A fan's rear bearing, the one next to the impeller, sits on a box-shaped steel bridge that stands on the housing's back plate. The bridge alone is too limber. Four stiffeners, one at each corner, should tie it to the housing so that the shaft's rocking stays well clear of the running speed, 40 turns a second. That makes 1,200 a year.

Zero is the fan's axis and the back plate's rear face. The bridge's corners are at 97.3 mm radius and straight up to 117 mm from the plate, where the bend begins. A ring-shaped wall, parallel to the plate, has its near face at 96.9 mm and a hole of 293 mm radius. All joints are welded. Air leaves outward between plate and wall, so block as little of it as you can. The impeller needs everything beyond 190 mm.

The stiffener should hold the bridge along its depth and touch both walls of the housing, yet hardly show to air that flows outward. A flat plate set in a radial plane does all three, so this is a laser-cut blank of 3.04 mm S235, edge-on to the flow.

It runs from the bridge's corner at 97.3 mm radius to 305 mm. Along the bridge it is 116 mm deep, as far as the corner is straight; any deeper and the weld would run into the bend. From there its edge slopes to 96.9 mm, where a 24 mm long flat begins. The outer 12 mm of that flat lies on the ring-shaped wall and is welded to it.

Loaded in its own plane, such a plate is far stiffer than the bridge's walls are in bending. The rocking frequency still has to be measured on the first machine.

The model, in build123d:

```python
"""Fan rib. Ties a corner of the bridge to back plate and ring plate; X is the radius, Y the depth behind the back plate"""

from math import hypot
from build123d import *

SHEET = 3.04
BASE_X = (-665, 730)
DUCT_X = (-957, -768)
BACK_X = BASE_X[0] - SHEET
SLOT = BACK_X - DUCT_X[1] - SHEET
BRIDGE = (124, 150, 127)
RIB_R, RIB_ROOT, RIB_LAND = 305, 116, 24  # four ribs from the bridge to the ring plate: reach, depth at the bridge, length of the flat end


def outline(points, radii=0):
    """A face through the points, with one corner radius or one for each point."""
    radii = [radii] * len(points) if isinstance(radii, (int, float)) else radii
    with BuildSketch(mode=Mode.PRIVATE) as sketch:
        with BuildLine():
            Polyline(*points, close=True)
        make_face()
        for point, radius in zip(points, radii):
            if radius:
                fillet(sketch.vertices().sort_by_distance((*point, 0))[0], radius)
    return sketch.sketch


root = hypot(BRIDGE[0] / 2, BRIDGE[1] / 2)
with BuildPart() as rib:
    extrude(outline([(root, 0), (RIB_R, 0), (RIB_R, SLOT), (RIB_R - RIB_LAND, SLOT), (root, RIB_ROOT)]), SHEET / 2, both=True)

result = rib.part
```
